Cap both ends of a wound stator, so that wire can be laid tightly round its teeth without touching iron. At the rear the cap also seats a circuit board. Two to a motor, 6,000 a year.

Datum: the stack's end face and the shaft's axis.
- Twelve teeth, 6.5 wide, one at 0 degrees; the bore is 54.
- Peg holes of 2.1 at radius 41.8, at 0, 150 and 210 degrees.
- Slot linings, 0.5 thick, stand out 3 mm. Their outer faces lie at 40.25 along each tooth.
- The teeth's shoes leave slot mouths 2.6 wide, and their backs lie at 28.4 along each slot's middle. After winding, a wedge 7.1 wide is pushed in endwise behind each lining's lips.
- Each coil builds up 3.9 mm over what it's wound on, in 1.0 mm wire. Both wire ends must stand 4 mm either side of the tooth's middle, about 40.5 mm out, to enter the board.
- Board: 86 across, notched 2.2 wide at the peg places.

Stay within 88 mm. The winding reaches 126 °C and is cast in resin.

One moulding for all twelve teeth replaces loose caps. PPS-GF40 stands the heat and the soldering close by. The mould parts at the face that lies on the stack, and the outer wall, cheeks and grooves are drafted away from it.

Over each tooth lies a saddle 5.25 high with 1.75 corners, so the wire passes the lining's end before it turns. The saddle is cored from below to 1.5 mm walls. Cheeks 8 high hold the coil on the bore side and start at 27.3 radius, clear of the bore.

The outer wall is 86 across and 10 high. A coil reaches 5.25 + 3.9 = 9.2 mm, so a board lying on the wall clears it by 0.8. Grooves 1.1 wide hold the wire ends upright.

Three pegs enter the stack and three stand 4 mm up for the board. Their uneven angles allow one angle only, yet they mirror onto themselves, so the same ring fits both ends. A board laid upside down would fit the pegs too, so its upper side must be marked.

CAD program (CadQuery, mm):

```python
"""End ring."""

import math
import cadquery as cq

LEAD_IN = 0.5  # how far each saddle runs into its cheek and the outer wall
POCKET_DRAFT = 3
TEETH = 12
TOOTH_PITCH = 360 / TEETH
TOOTH_WIDTH = 6.5
SHOE_BACK, YOKE_FACE = 28.4, 40.25  # the one along the slot, the other along the tooth
SLOT_MOUTH = 2.6  # as wide as the lane that the winding needle has between two coils
PEG_ANGLES = (0, 150, 210)  # uneven, so that end rings and board can't sit a tooth or more round
PEG_AT = 41.8
PEG_D = 2
PEG_LENGTH = 2.5
LINER = 0.5
LINER_OVERHANG = 3  # the creepage at the stack's ends
LINER_GAP = SLOT_MOUTH + 0.2  # between its lips, which keep out of the needle's way
RING_WALL_D, RING_WALL_HIGH = 86, 10  # the end ring's outer wall
CHEEK_INSIDE, CHEEK_FACE, CHEEK_HIGH = 27.3, 29.3, 8
SADDLE_CORNER, SADDLE_WALL = 1.75, 1.5
CAP_DRAFT, RING_DRAFT = 0.6, 1  # inside and outside
BOARD_PEG_HIGH = 4  # enters the board before the wire ends do
WIRE = 1
WIRE_END = (40.8, 4)  # along the tooth and to each side: both ends stand in grooves of the end ring's wall
WIRE_GROOVE = 1.1
WIRE_END_FROM = 7


def polar(radius, angle):
    return radius * math.cos(math.radians(angle)), radius * math.sin(math.radians(angle))


def lean(height, angle):
    return height * math.tan(math.radians(angle))


TOOTH_ANGLES = [k * TOOTH_PITCH for k in range(TEETH)]


def turned(place, angle):
    x, y = place
    c, s = polar(1, angle)
    return x * c - y * s, x * s + y * c


def both_sides(*corners):
    """Corners on one side of the x axis, and back along the other."""
    return [*corners, *[(x, -y) for x, y in reversed(corners)]]


def ring_cheek():
    """The cheek on a tooth's shoe; its wings back the liners' lips, and leave the wedges their way."""
    half = math.radians(TOOTH_PITCH / 2)
    tip = (SHOE_BACK, -LINER_GAP / 2)
    root = (SHOE_BACK, (TOOTH_WIDTH / 2 - SHOE_BACK * math.sin(half)) / math.cos(half))
    wing = [turned(corner, TOOTH_PITCH / 2) for corner in ((CHEEK_INSIDE, tip[1]), tip, root)]
    outline = both_sides((CHEEK_INSIDE, TOOTH_WIDTH / 4), *wing, (CHEEK_FACE, TOOTH_WIDTH / 2))[::-1]
    return cq.Workplane("XY").polyline(outline).close().extrude(CHEEK_HIGH, taper=CAP_DRAFT)


WIRE_ENDS = [(WIRE_END[0], side * WIRE_END[1]) for side in (-1, 1)]


def wire_grooves():
    """Two grooves in the wall behind a tooth."""
    return (
        cq.Workplane("XY", origin=(0, 0, WIRE_END_FROM - WIRE))
        .pushPoints([(x - WIRE / 2, y) for x, y in WIRE_ENDS])
        .slot2D(WIRE + WIRE_GROOVE, WIRE_GROOVE)
        .extrude(RING_WALL_HIGH, taper=-CAP_DRAFT)
    )


def board_pegs():
    chamfer = 0.4
    top = PEG_D / 2 - lean(BOARD_PEG_HIGH, CAP_DRAFT)
    peg = (
        cq.Workplane("XZ")
        .polyline([
            (0, 0),
            (PEG_D / 2, 0),
            (top + lean(chamfer, CAP_DRAFT), BOARD_PEG_HIGH - chamfer),
            (top - chamfer, BOARD_PEG_HIGH),
            (0, BOARD_PEG_HIGH),
        ])
        .close()
        .revolve(360, (0, 0, 0), (0, 1, 0))
        .val()
    )
    return (
        cq.Workplane("XY", origin=(0, 0, RING_WALL_HIGH))
        .pushPoints([polar(PEG_AT, angle) for angle in PEG_ANGLES])
        .eachpoint(lambda place: peg.moved(place))
    )


def make_tooth():
    high = LINER_OVERHANG + SADDLE_CORNER + LINER
    # the saddle that the wire is wound over, cored from below
    saddle = (
        cq.Workplane("XY")
        .box(YOKE_FACE - CHEEK_FACE + 2 * LEAD_IN, TOOTH_WIDTH, high, centered=(False, True, False))
        .edges("|X and >Z").fillet(SADDLE_CORNER)
        .translate((CHEEK_FACE - LEAD_IN, 0, 0))
    )
    pocket = (
        cq.Workplane("XY", origin=((CHEEK_FACE + YOKE_FACE) / 2, 0, 0))
        .placeSketch(
            cq.Sketch()
            .rect(YOKE_FACE - CHEEK_FACE - 1, TOOTH_WIDTH - 2 * SADDLE_WALL)
            .vertices().fillet(1)
        )
        .extrude(high - SADDLE_WALL, taper=POCKET_DRAFT)
    )
    return saddle.union(ring_cheek()).cut(pocket)


def make_end_ring():
    """Origin: the shaft's axis, on the stack's end face. One moulding caps all twelve teeth, holds the wire ends and seats the board."""
    slope = lean(RING_WALL_HIGH, RING_DRAFT)
    corner = YOKE_FACE / math.cos(math.radians(TOOTH_PITCH / 2))
    inside = (
        cq.Workplane("XY")
        .polyline([polar(corner, angle + TOOTH_PITCH / 2) for angle in TOOTH_ANGLES])
        .close()
        .extrude(RING_WALL_HIGH, taper=-CAP_DRAFT)
    )
    ring = (
        cq.Workplane("XZ")
        .polyline([
            (0, 0),
            (RING_WALL_D / 2, 0),
            (RING_WALL_D / 2 - slope, RING_WALL_HIGH),
            (0, RING_WALL_HIGH),
        ])
        .close()
        .revolve(360, (0, 0, 0), (0, 1, 0))
        .cut(inside)
    )
    tooth = make_tooth()
    for angle in TOOTH_ANGLES:
        ring = ring.union(tooth.rotate((0, 0, 0), (0, 0, 1), angle))
    grooves = wire_grooves()
    for angle in TOOTH_ANGLES:
        ring = ring.cut(grooves.rotate((0, 0, 0), (0, 0, 1), angle))
    pegs = (
        cq.Workplane("XY")
        .pushPoints([polar(PEG_AT, angle) for angle in PEG_ANGLES])
        .circle(PEG_D / 2)
        .extrude(-PEG_LENGTH)
        .faces("<Z").edges().chamfer(0.3)
    )
    return ring.union(board_pegs()).union(pegs)


result = make_end_ring()
```
